The robot's 10.5 kg battery stands on a flat steel floor and is lowered in from above, by feel. Something has to guide its foot into place and keep it from sliding; straps hold it down at the top, so this part need not.

From the battery's centre: the case is 168 × 120 mm with upright 5 mm corner radii. The floor is flat to x ±106, where it bends up. Suspension parts come down at y ±76, and there are openings in the floor within x ±31 beyond y ±61. No holes may be added to the floor.

Each end of the battery gets one, so 600 a year. Reckon with a knock of 300 N along the robot, and with water from mopping.

A soft cup round each end of the case guides it in, and holds it in both directions. I cut it from 10 mm EPDM sheet, which stands water and does not scratch the case. As the shape is the same through its thickness but for one chamfer, a simple knife die cuts it in one stroke, and the chamfer is ground on afterwards.

The cup is 36 mm long and 144 mm wide. Behind the battery's end stands a bar 17.5 mm thick, and two arms 11.5 mm wide reach along its sides. The pocket leaves 0.5 mm all round, so the battery drops in without force. It goes right through, so the battery stands on steel and keeps its height.

The chamfer, 3 × 3 mm, runs along the pocket's upper edge. The openings that the battery comes down through leave it 1.5 mm all round, so with a square edge its foot could miss the pocket by 1 mm and land on the rubber; the chamfer catches a foot that is up to 3.5 mm off. Below it, 7 mm of upright face are left to hold the case.

The pad is bonded, since the floor takes no holes. A 300 N knock presses on 121 × 7 mm with 0.35 MPa, and shears about 2,900 mm² of bond with 0.1 MPa; both are small.

CAD program (build123d, mm):

```python
"""Battery pad. Bonded to the chassis; cups one end of the battery's foot."""

from build123d import *

BATTERY = (168, 120, 256)
BATTERY_R = 5
PAD_X, PAD_W, PAD_T, PAD_R, PAD_PLAY = (66, 102), 144, 10, 4, 0.5
PAD_LEAD = 3  # chamfer that leads the battery's foot in, ground on after die-cutting


def block(l, w, z0, z1, centre=(0, 0), r=0, mode=Mode.ADD):
    """A rectangular pad or pocket between two heights."""
    with BuildSketch(Plane.XY.offset(z0)) as outline:
        with Locations(centre):
            RectangleRounded(l, w, r) if r else Rectangle(l, w)
    extrude(outline.sketch, z1 - z0, mode=mode)


with BuildPart() as pad:
    block(PAD_X[1] - PAD_X[0], PAD_W, 0, PAD_T, (sum(PAD_X) / 2, 0), r=PAD_R)
    block(BATTERY[0] + 2 * PAD_PLAY, BATTERY[1] + 2 * PAD_PLAY, 0, PAD_T, r=BATTERY_R, mode=Mode.SUBTRACT)
    # Of the upper edges, only those round the pocket
    upper = pad.edges().group_by(Axis.Z)[-1]
    chamfer(upper.filter_by(lambda edge: abs(edge.center().Y) < BATTERY[1] / 2 + 1 and edge.center().X < PAD_X[1] - 1), PAD_LEAD)

result = pad.part
```
